Needed: the straight link between a parking brake's hub and its hand loop. Distances run up the link from a point level with the brake shaft's axis.

- Hub: a round socket, 24.1 mm bore, from 32 to 88 mm, with an 8 mm pin at 60 mm, parallel to the shaft.
- Hand loop: the same bore, from 400 to 450 mm, with an 8 mm pin at 425 mm, square to the shaft.
- The loop reaches 281 mm to one side and up to 500 mm.
- A boot may kick any part of the loop with 550 N.
- Outdoors in orbit; gloves touch it.
- Four a year.

The worst kick lands on the loop's far upper corner. At the hub's mouth it bends the link with 550 × 0.412 = 227 N m and twists it with 550 × 0.281 = 155 N m. In a solid 24 mm bar that gives 167 MPa of bending and 57 MPa of shear, together about 195 MPa.

7075-T6 carries this with a good margin. A thin tube would be lighter, but its walls would have to bear the pins that pass on the twist.

So the lever is a piece of round bar, sawn to 418 mm, with its ends chamfered to enter the sockets. It fills both to their full depth. Two reamed 8 mm holes cross it at right angles to each other, as the hub and the loop require.

The model, in build123d:

```python
"""Park lever."""

import math
from build123d import *

LEVER_D = 24
LEVER_PIN_D = 8
HUB_SOCKET = (32, 60, 88)
PARK_L = 450
PARK_HANDLE_IN = 50
LEAD = 0.5  # lead-in chamfer
POINT = 0.3  # a drill's point, in diameters
X = Vector(1, 0, 0)
Y = Vector(0, 1, 0)


def outline(points, plane=Plane.XY):
    """A closed sketch through corners (x, y) or (x, y, r): r rounds that corner, a negative r chamfers it."""
    spots, corners, edges = [Vector(*p[:2]) for p in points], [], []
    for k, p in enumerate(points):
        r, here = p[2] if len(p) > 2 else 0, spots[k]
        back, on = (spots[k - 1] - here).normalized(), (spots[(k + 1) % len(spots)] - here).normalized()
        half = math.radians(back.get_angle(on)) / 2
        reach = r / math.tan(half) if r > 0 else -r
        middle = here + (back + on).normalized() * (r / math.sin(half) - r) if r > 0 else None
        corners.append((here + back * reach, middle, here + on * reach))
    for (a, middle, b), following in zip(corners, corners[1:] + corners[:1]):
        if (a - b).length > 1e-6:
            edges.append(Edge.make_three_point_arc(a, middle, b) if middle is not None else Edge.make_line(a, b))
        if (following[0] - b).length > 1e-6:
            edges.append(Edge.make_line(b, following[0]))
    face = Face(Wire(edges))
    return plane * (face if face.normal_at().Z > 0 else -face)


def section(points):
    """Half the section (r, z) of a piece that is turned about Z."""
    return outline(points, Plane.XZ)


def ring(bore, outside, z0, z1, inner=0, outer=0):
    """The half section of a ring, with its inner and outer edges chamfered."""
    return section([(bore / 2, z0, -inner), (outside / 2, z0, -outer), (outside / 2, z1, -outer), (bore / 2, z1, -inner)])


def along(point, way):
    """A place at a point, with its z along a way."""
    return Plane(Vector(*point), z_dir=way).location


def sink(points, out, steps):
    """Cuts a round hole of steps (diameter, depth) at each point of a face that looks along out."""
    rim = [(0, -steps[0][1]), *[(d / 2, -depth) for d, depth in steps], *([(0, -steps[-1][1])] if steps[-1][0] else [])]
    tool = Solid.revolve(section(rim), 360, Axis.Z)
    add([along(p, out) * tool for p in points], mode=Mode.SUBTRACT)


def holes(points, out, d, depth, blind=False, above=0):
    sink(points, out, [(d, -above), (d, depth), *([(0, depth + POINT * d)] if blind else [])])


PARK_HANDLE_PIN = PARK_HANDLE_IN / 2

with BuildPart() as lever:
    revolve(ring(0, LEVER_D, HUB_SOCKET[0], PARK_L, 0, LEAD), Axis.Z)
    holes([(LEVER_D / 2, 0, HUB_SOCKET[1])], X, LEVER_PIN_D, LEVER_D)
    holes([(0, LEVER_D / 2, PARK_L - PARK_HANDLE_PIN)], Y, LEVER_PIN_D, LEVER_D)

result = lever.part
```
